Inside a robot's elbow, one piece holds the motor behind the reducer. The datum is the reducer's rear face, with distances to the rear.

- The joint's case has a 142 mm bore, ending at a seat 6 mm behind the datum, and a 121 mm opening beyond. Twelve M5 screws on a 132 mm circle run from the reducer through this piece into the case and pass on 484 N m.
- The stator is 94 mm across, with its core from 10 to 33 mm and windings 3 mm beyond each end. It pulls with up to 4 N m.
- The shaft's front bearing, 47 mm outside and 7 mm wide, sits from -4 to 3 mm and takes about 300 N of thrust either way. The shaft behind it is 37 mm thick. The reducer leaves 80 mm of width free ahead of the datum.
- A rear plate closes the motor at 40 mm.

100 a year.

Stator, bearing and case have to share one axis, so all three seats are turned on one piece of 6061-T6.

A 6 mm flange, 141.97 mm across, is clamped between reducer and case. It passes the 484 N m on: 484 / 0.066 / 12 = 611 N at each screw.

Behind it a 112 mm barrel goes through the case's opening. The stator is bonded into its 94.08 mm bore against a shoulder. The wall is 9 mm, enough for three M4 threads that hold the rear plate.

The bearing sits in a hub that reaches 7.6 mm forward into the reducer's free space, which keeps the joint short. A 3 mm lip behind the bearing and a snap ring in front take the thrust both ways. The lip's 43 mm bore clears the shaft by 3 mm all round.

The model, in build123d:

```python
"""Medium motor housing. z points to the rear; the brief's datum, the reducer's rear face, is at z = 42."""

import math
from dataclasses import dataclass
from build123d import *

@dataclass(frozen=True)
class Size:
    gear: int  # size of the strain wave reducer
    ratio: int
    radius: float  # housing, outside
    length: float
    gear_d: float
    gear_end: float
    foot: float  # motor housing's flange
    gear_pcd: float
    gear_m: int
    roller_r: float  # crossed-roller race
    flex_r: float
    out_pcd: float
    out_m: int
    spoke_m: int
    count: int  # screws in the output's circle, and places round its spigot
    spigot: float
    socket: float  # depth of the socket that takes the spigot
    stator_d: float
    stack: float
    rotor_d: float
    rotor_bore: float
    barrel_r: float
    plate_m: int
    brake_d: float
    brake_h: float
    lead_r: float  # where the three phase leads pass the bearing plate
    lead_d: float
    lead_hole: float
    dish: float  # radius of the cap's flat

    shoulder = property(lambda j: j.gear_end + j.foot)
    stator_z = property(lambda j: j.shoulder + 4)
    barrel_end = property(lambda j: j.stator_z + j.stack + 4)
    plate_end = property(lambda j: j.barrel_end + 8)
    brake_end = property(lambda j: j.plate_end + j.brake_h)
    board_z = property(lambda j: j.brake_end + ENCODER_H)
    cap_z = property(lambda j: j.board_z + BOARD_T + BOARD_ROOM)
    front_bearing = property(lambda j: j.gear_end - 4)
    rear_bearing = property(lambda j: j.barrel_end - 2)
    shaft_end = property(lambda j: j.brake_end + 5.5)
    post = property(lambda j: j.brake_h - BRAKE_EAR + HEAD_Z)
    plate_pcd = property(lambda j: j.stator_d / 2 + j.barrel_r)
    register_r = property(lambda j: j.radius - 8)
    wire_r = property(lambda j: (j.barrel_r + j.radius - CAST_WALL) / 2 + 0.5)  # between motor and housing
    cap_pcd = property(lambda j: 2 * j.radius - 8.5)
    face = property(lambda j: GEAR_FRONT - FLANGE_GAP - j.socket - FLANGE_LAND)  # the output flange's outer face


MEDIUM = Size(32, 160, 79, 131, 142, 42, 6, 132, 5, 59, 41, 100, 6, 5, 10, 115, 16, 94, 26, 60, 48, 56, 4, 70, 14, 41, 3.2, 8.5, 40)
GEAR_FRONT, FLANGE_LAND, FLANGE_GAP = 9, 9, 1  # output ring's face; flange inside the housing; gap between two links
GEAR_COUNT = 12
BEARING_OD = 47
BEARING_W = 7
SNAP_SLOT = 1.6
BORE_GROOVE = 48.2
HEAD_Z = 9
ENCODER_H = 14
BOARD_T = 2
BRAKE_EAR = 3
BOARD_ROOM = 24
CAST_WALL = 6
GLUE_GAP = 0.08
CARTRIDGE_FIT = 0.03
BEARING_PLAY = 0.02
PITCH = {3: 0.5, 4: 0.7, 5: 0.8, 6: 1, 8: 1.25, 10: 1.5, 12: 1.75}
CLEARANCE = {3: 3.4, 4: 4.5, 5: 5.5, 6: 6.6, 8: 9, 10: 11, 12: 13.5}
DOWN = (Align.CENTER, Align.CENTER, Align.MAX)


def sin(degrees):
    return math.sin(math.radians(degrees))


def cos(degrees):
    return math.cos(math.radians(degrees))


def outline(points, plane=Plane.XY):
    """A closed sketch through points; a third number breaks that corner, by a chamfer or, if negative, a radius."""
    points = [p for k, p in enumerate(points) if p[:2] != points[k - 1][:2]]
    if sum(a[0] * b[1] - b[0] * a[1] for a, b in zip(points, points[1:] + points[:1])) < 0:
        points = points[::-1]
    with BuildSketch(plane) as sketch:
        Polygon(*(p[:2] for p in points), align=None)
        for x, y, size in (p for p in points if len(p) > 2 and p[2]):
            corner = sketch.vertices().sort_by_distance((x, y, 0))[0]
            chamfer(corner, size) if size > 0 else fillet(corner, -size)
    return sketch.sketch


def section(points):
    """Half of a round piece's section, as (radius, z)."""
    return outline(points, Plane.XZ)


def band(r0, r1, z0, z1, edge=0):
    return section([(r0, z0, edge), (r1, z0, edge), (r1, z1, edge), (r0, z1, edge)])


def spot(point, out=(0, 0, 1)):
    """A place on a face: its z points out of the material."""
    return Plane(point, z_dir=out).location


def bolt_circle(pcd, count, z, out=1, start=0):
    return [spot((pcd / 2 * cos(a), pcd / 2 * sin(a), z), (0, 0, out)) for a in (start + 360 * k / count for k in range(count))]


def drill(places, d, depth):
    with Locations(*places):
        Cylinder(d / 2, depth, align=DOWN, mode=Mode.SUBTRACT)


def tap(places, m, depth):
    """A blind thread with its deeper core hole."""
    drill(places, m, depth)
    drill(places, m - PITCH[m], depth + 1.6 * PITCH[m] + 0.3 * m)


def gear_screws(j, z):
    return bolt_circle(j.gear_pcd, GEAR_COUNT, z, -1, 180 / GEAR_COUNT)


def plate_screws(j, z):
    return bolt_circle(j.plate_pcd, 3, z, 1, 20)


j = MEDIUM

bore, seat, rim = (j.stator_d + GLUE_GAP) / 2, (BEARING_OD + BEARING_PLAY) / 2, (j.gear_d - CARTRIDGE_FIT) / 2
groove, lip = j.front_bearing - SNAP_SLOT, j.front_bearing + BEARING_W
with BuildPart() as part:
    revolve(section([(seat, groove - 2, 0.5), (seat + 4, groove - 2, 0.5), (seat + 4, j.gear_end), (rim, j.gear_end, 0.5), (rim, j.shoulder, 0.5),
                     (j.barrel_r, j.shoulder), (j.barrel_r, j.barrel_end, 0.5),
                     (bore, j.barrel_end, 0.5), (bore, j.stator_z), (bore - 2, j.stator_z), (bore - 2, j.shoulder), (seat - 2, j.shoulder, 0.5),
                     (seat - 2, lip), (seat, lip)]), Axis.Z)
    revolve(band(seat - 1, BORE_GROOVE / 2, groove, j.front_bearing), Axis.Z, mode=Mode.SUBTRACT)
    drill(gear_screws(j, j.gear_end), CLEARANCE[j.gear_m], j.foot)
    tap(plate_screws(j, j.barrel_end), j.plate_m, 9.5)

result = part.part
```
